Air at 6 bar must reach a gripper that turns ±400° at up to 77 rpm, without winding up its hoses. This ring stays still while the gripper's adapter turns inside it.

Datum: the tool face and its axis, with x to one side. The adapter's journal is 55.9 across. Its O-rings, 1.5 thick in grooves with a 53.4 floor, lie 11.5, 17.5 and 23.5 ahead, with air grooves between them at 14.5 and 20.5. The gripper starts to turn 26 ahead.

Two posts with M4 threads end 9.5 ahead, at x −27.5, y ±21. A conduit bracket lies on a plane at x −54, with M4 screws at y 3 and 13, 17.5 ahead.

Two hoses arrive in M3 elbow fittings, one from the bracket's side and one from the opposite side; one of them needs an M3 clip on the way. The seals drag with about 3 N m. 1,500 a year.

The bore is what matters. At 56 mm it leaves the O-rings 1.3 mm of height, a squeeze of 0.2 mm or 13%, and runs 0.05 mm clear of the journal all round. A lead-in lets the seals enter unharmed. But as the ring slides on, the front seal crosses the mouths of both air ports, and the middle seal crosses one. Sharp edges there could cut the seals, so before anodising both are rounded by 0.2 mm in the bore, as far as a seal can bulge into them.

The ring is 16 mm thick, from 9.5 to 25.5 mm ahead, so it covers all three seals and stays 0.5 mm clear of the gripper. Round the free side it is 64 mm across, with a 4 mm wall.

Towards the posts it grows into a lug 54 mm wide that ends on the bracket's plane. The lug holds the sunk post screws, the bracket's threads, the hose clip's thread and one air port, whose 2.5 mm duct leads to the groove at 14.5. The other port goes straight through the thin wall to the groove at 20.5. The bare round would fall away 0.12 mm under the edge of its fitting's 5.5 mm collar, and air could leak there. So this port has a flat 7 mm across, milled 0.2 mm deep; the 3.8 mm of wall left still takes the fitting's 3 mm thread.

A lug on one side doesn't suit a lathe, so it is milled from a sawn 6061-T6 block, then tumbled and anodised black.

CAD program (CadQuery, mm):

```python
"""Swivel ring. It is centred on the adapter's seals before its screws are tightened."""

from math import acos, atan2, cos, degrees, hypot, radians, sin, tan
import cadquery as cq

WRIST = 65
PITCH = {3: 0.5, 4: 0.7, 5: 0.8, 6: 1, 8: 1.25, 10: 1.5, 12: 1.75, 16: 2}
CLEARANCE = {3: 3.4, 4: 4.5, 5: 5.5, 6: 6.6, 8: 9, 10: 11, 12: 13.5, 16: 17.5}
HEAD = {3: 5.5, 4: 7, 5: 8.5, 6: 10, 8: 13, 10: 16, 12: 18, 16: 24}  # ISO 4762
DRILL_POINT = 140
TILT_FRONT = 29.5
SWIVEL = 64
SWIVEL_BORE = 56
SWIVEL_THICK = 16
SWIVEL_LUG, SWIVEL_PORT_ANGLE = (54, 54, 6), 40  # reach, width and corner of the lug on its far side
SWIVEL_POST, SWIVEL_POSTS = (6, 45), [(-27.5, -21), (-27.5, 21)]  # diameter and length of the posts that hold it; their x and y
GROOVE_PITCH = 3
HOSE_CLIP_AT = 36
PORT_FLAT = (7, 0.2)  # under the collar of the near port's fitting: diameter, depth
PORT_ROUND = 0.2  # where the ports open into the bore, so that their edges don't cut the seals


def polar(r, angle, about=(0, 0)):
    return about[0] + r * cos(radians(angle)), about[1] + r * sin(radians(angle))


def tapped(plane, d, depth):
    """The cutter for a tapped hole that goes down from the plane's origin, with its pilot and drill point."""
    drill, deep = round(d - PITCH[d] + 0.01, 1), depth + 2.5 * PITCH[d]
    point = drill / 2 / tan(radians(DRILL_POINT / 2))
    profile = [(0, 0), (d / 2, 0), (d / 2, -depth), (drill / 2, -depth), (drill / 2, -deep), (0, -deep - point)]
    cutter = cq.Workplane("XZ").polyline(profile).close().revolve(360, (0, 0, 0), (0, 1, 0))
    return cutter.val().moved(plane.location)


SWIVEL_BACK = TILT_FRONT + SWIVEL_POST[1] - WRIST  # the swivel's heights count from the tool flange
SWIVEL_MIDDLE = SWIVEL_BACK + SWIVEL_THICK / 2
SWIVEL_FRONT = SWIVEL_BACK + SWIVEL_THICK
GROOVES_AT = [SWIVEL_MIDDLE + k * GROOVE_PITCH for k in range(-2, 3)]
FAR_PORT, CLAMP_SCREWS = (-13, GROOVES_AT[1]), (3, 13)

# The lug's flanks are tangent to the ring and to the lug's corners
reach, width, corner = SWIVEL_LUG
u, v = corner - reach, width / 2 - corner
flank = degrees(atan2(v, u) - acos((SWIVEL / 2 - corner) / hypot(u, v)))

swivel = (
    cq.Workplane("XY", origin=(0, 0, SWIVEL_BACK))
    .moveTo(*polar(SWIVEL / 2, -flank))
    .threePointArc((SWIVEL / 2, 0), polar(SWIVEL / 2, flank))
    .lineTo(*polar(corner, flank, (u, v)))
    .threePointArc(polar(corner, (flank + 180) / 2, (u, v)), (-reach, v))
    .lineTo(-reach, -v)
    .threePointArc(polar(corner, -(flank + 180) / 2, (u, -v)), polar(corner, -flank, (u, -v)))
    .close()
    .extrude(SWIVEL_THICK)
)

# bore, with a lead-in at the back
swivel = (
    swivel.faces("<Z")
    .workplane(origin=(0, 0, SWIVEL_BACK))
    .cskHole(SWIVEL_BORE, SWIVEL_BORE + 1.2, 90)
)

# screws and counterbores
swivel = (
    swivel.faces(">Z")
    .workplane(origin=(0, 0, SWIVEL_FRONT))
    .pushPoints(SWIVEL_POSTS)
    .cboreHole(CLEARANCE[4], HEAD[4] + 0.5, SWIVEL_THICK - 6)
)

# bracket screws
for y in CLAMP_SCREWS:
    swivel = swivel.cut(tapped(cq.Plane((-reach, y, SWIVEL_MIDDLE), (0, -1, 0), (-1, 0, 0)), 4, 9.5))

# hose clip
clip = polar(-HOSE_CLIP_AT, 90 - flank, polar(SWIVEL / 2, -flank))
lug_under = cq.Plane((*clip, SWIVEL_MIDDLE), (*polar(1, 90 - flank), 0), (*polar(1, -flank), 0))
swivel = swivel.cut(tapped(lug_under, 3, 5))

# far port and its duct
far_port = cq.Plane((-reach, *FAR_PORT), (0, -1, 0), (-1, 0, 0))
swivel = (
    swivel.copyWorkplane(cq.Workplane(far_port))
    .pushPoints([(0, 0)])
    .cboreHole(2.5, 3, 5, depth=reach - 22)
)

# near port and its flat
near_port = cq.Plane(
    (*polar(SWIVEL / 2 + 1, SWIVEL_PORT_ANGLE), GROOVES_AT[3]),
    (*polar(1, SWIVEL_PORT_ANGLE + 90), 0),
    (*polar(1, SWIVEL_PORT_ANGLE), 0),
)
swivel = (
    swivel.copyWorkplane(cq.Workplane(near_port))
    .pushPoints([(0, 0)])
    .cboreHole(3, PORT_FLAT[0], 1 + PORT_FLAT[1], depth=SWIVEL / 2 + 1 - (SWIVEL_BORE / 2 - 2))
)

bore = max(swivel.faces("%CYLINDER").vals(), key=lambda face: face.Area())
mouths = [edge for mouth in bore.innerWires() for edge in mouth.Edges()]
result = swivel.newObject(mouths).fillet(PORT_ROUND)
```
